- Where it sits: under the heads of one pair of M10 screws that hold a robot's upper arm to its elbow reducer. There are three pairs.
- Screws, from the joint's axis: radius 32 mm, 22.5° either side of the pair's middle line. Heads are 16 mm across; grade 12.9, about 50 kN each.
- Beneath it: a flat steel clamp plate, 83 mm in diameter, centred on the axis. Nothing may overhang it.
- On the middle line, at radius 36.5 mm, the arm offers an M5 thread through the clamp plate. Its screw has an 8.5 mm head.
- The plates go on before the arm is lifted into place, and must not shift or drop while the M10 screws are fitted from the front.
- 450 a year; dry indoor air; visible through a window in the arm.

Fifty kilonewtons under a 16 mm head with a 10.5 mm hole is about 440 MPa. C45 takes that, and 1.9 mm of it spreads the force before it reaches the clamp plate. There it acts on a circle about 18.5 mm wide, at some 275 MPa.

Two loose washers could fall into the arm, so one plate serves both screws. It is a curved slot shape, 18.5 mm wide, on the screws' own 32 mm radius. Its outer edge comes to 41.25 mm, just inside the clamp plate's 41.5, and each M10 hole keeps a 4 mm rim.

A 5.3 mm hole on the middle line takes the small screw, which holds the plate while the arm is lifted and stops it turning under the heads.

The shape is flat and has only through holes, so laser cutting makes it in one step with no tool to pay for. Tumbling takes off the burr, and blackening finishes it.

The model, in FreeCAD:

```python
"""Elbow washer plate. One washer for two screws, held by a small one between them."""

import math
import FreeCAD as App
import Part
from FreeCAD import Vector

SHIM_PLATE = 1.9


def polar(r, angle, at=Vector(0, 0, 0)):
    return at + Vector(r * math.cos(math.radians(angle)), r * math.sin(math.radians(angle)), 0)


ELBOW_CLUSTER = [(32, -22.5), (32, 22.5)]
ELBOW_SMALL_R = 36.5
ELBOW_WASHER_WIDTH = 18.5

(r, first), (_, last) = ELBOW_CLUSTER
half = ELBOW_WASHER_WIDTH / 2
middle = (first + last) / 2
start, end = polar(r, first), polar(r, last)

outline = Part.Wire([
    Part.Arc(polar(r + half, first), polar(r + half, middle), polar(r + half, last)).toShape(),
    Part.Arc(polar(r + half, last), polar(half, last + 90, end), polar(r - half, last)).toShape(),
    Part.Arc(polar(r - half, last), polar(r - half, middle), polar(r - half, first)).toShape(),
    Part.Arc(polar(r - half, first), polar(half, first - 90, start), polar(r + half, first)).toShape(),
])
plate = Part.Face(outline).extrude(Vector(0, 0, SHIM_PLATE))

for centre in (start, end):
    plate = plate.cut(Part.makeCylinder(10.5 / 2, SHIM_PLATE, centre))
plate = plate.cut(Part.makeCylinder(5.3 / 2, SHIM_PLATE, Vector(ELBOW_SMALL_R, 0, 0)))

result = plate
Part.show(result)
```
